Inside a display figure, a 3 mm plastic back shell has to be held at two points, 70 mm apart in height, off a 40 mm square steel spine. The shell's inner face is 131 mm behind the spine's axis at both points, and it is taken off now and then from outside with one M4 button-head screw at each. The load is the shell's own weight and a push by hand during service. Indoor use; 24 pieces a year.

The spine's rear face lies 20 mm behind its axis, so the gap to bridge is 131 - 20 = 111 mm, and that is the length. A plain 12 mm round bar does it: sawn, drilled and tapped in one end. In S235 it can be welded straight to the spine, which saves a flange and its screws.

The M4 thread is 10 mm deep. An M4 x 12 screw uses 3 mm in the shell and 9 mm in the post, and doesn't bottom. Round the thread there is still 4 mm of steel, and the flat end gives the thin plastic a 12 mm seat to be clamped against.

The part in build123d (millimetres):

```python
"""Back post. The end welded to the spine's rear face, 20 mm behind its axis, lies on z = 0; z points to the back, toward the shell."""

from build123d import *

TUBE = 40
SHELL_T = 3
POST_D = 12
BACK_POST_L = 134 - SHELL_T - TUBE / 2
PITCH = {3: 0.5, 4: 0.7, 5: 0.8, 6: 1, 8: 1.25}
UP = (0, 0, 1)
BACK = (0, 1, 0)
PLUS_X = (1, 0, 0)
ON, UNDER = (Align.CENTER, Align.CENTER, Align.MIN), (Align.CENTER, Align.CENTER, Align.MAX)
CUT = Mode.SUBTRACT


def at(x=0, y=0, z=0, way=UP, across=None):
    """A place whose z axis points along way: for a hole, out of the material."""
    across = across or (BACK if abs(Vector(way).normalized().X) > 0.5 else PLUS_X)
    way = Vector(way).normalized()
    return Plane((x, y, z), x_dir=Vector(across) - way * way.dot(Vector(across)), z_dir=way).location


def drill(spots, d, depth):
    with Locations(*spots):
        Cylinder(d / 2, depth, align=UNDER, mode=CUT)


def tap(spots, m, depth):
    """A blind thread; its tapping drill goes three pitches deeper."""
    drill(spots, m, depth)
    drill(spots, m - PITCH[m], depth + 3 * PITCH[m])


with BuildPart() as post:
    Cylinder(POST_D / 2, BACK_POST_L, align=ON)
    tap([at(z=BACK_POST_L)], 4, 10)

result = post.part
```
